- Covers the upper half of a machine's front corner. It is seen from close by, so no screw may show.
- Datum: y back from the front face, z from the floor.
- Behind it stands a frame upright with its face at y = 85.
- Two threaded bosses, 12 mm across, are welded to the inside of its front at z = 1012 and 1638, 5 mm off its middle toward the machine's side. They reach back to the upright, which is screwed to them from behind.
- A 3 mm acrylic strip, 100 mm wide, is bonded to its front and ends flush at y = 0.
- A cap closes the top at z = 1788; its plug is 96.9 mm wide.
- A lower post ends at z = 858 and needs a 4 mm gap.
- No load but knocks and leaning.
- Same piece left and right: 240 a year.

The post is a cover, so 1.5 mm steel sheet is enough once it is folded to a channel. Two bends give a front 100 mm wide, like the acrylic, and two sides that run back to the upright at y = 85. The blank is laser cut, and the post is powder coated after its bosses are welded in.

The front face lies at y = 3, so that the 3 mm strip comes flush. The inside is 97 mm wide, which takes the cap's 96.9 mm plug with room for adhesive.

It runs from z = 862 to 1788, which is 926 mm, and keeps the 4 mm gap to the lower post.

There isn't a hole in it. The bosses are welded to the inner face and pulled from behind, and the acrylic hides any mark of the weld. With no holes and equal sides, one piece serves both corners. The bosses sit 5 mm off the middle but 150 mm from either end, so even a welded post fits the other corner once it is turned end for end.

The model, in CadQuery:

```python
"""Upper post."""

import cadquery as cq

HEIGHT = 1800
WAIST = 860  # the seam all round
SHEET = 1.5
GAP = 4  # between two covers
UPPER = (WAIST + GAP / 2, HEIGHT - SHEET)
POST_W = 100
POST_D = 85
FASCIA_T = 3
CAP_T = 12


def length(limits):
    return abs(limits[1] - limits[0])


def rounded(width, front, limits, radius):
    """Block from the front to the post's depth, its two front corners rounded."""
    return (
        cq.Workplane("XY", origin=(0, front, limits[0]))
        .box(width, POST_D - front, length(limits), centered=(True, False, False))
        .faces("<Y")
        .edges("|Z")
        .fillet(radius)
    )


zs = (UPPER[0], HEIGHT - CAP_T)

# Sheet bent to an inner radius of one thickness
outside = rounded(POST_W, FASCIA_T, zs, 2 * SHEET)
inside = rounded(POST_W - 2 * SHEET, FASCIA_T + SHEET, zs, SHEET)

result = outside.cut(inside)
```
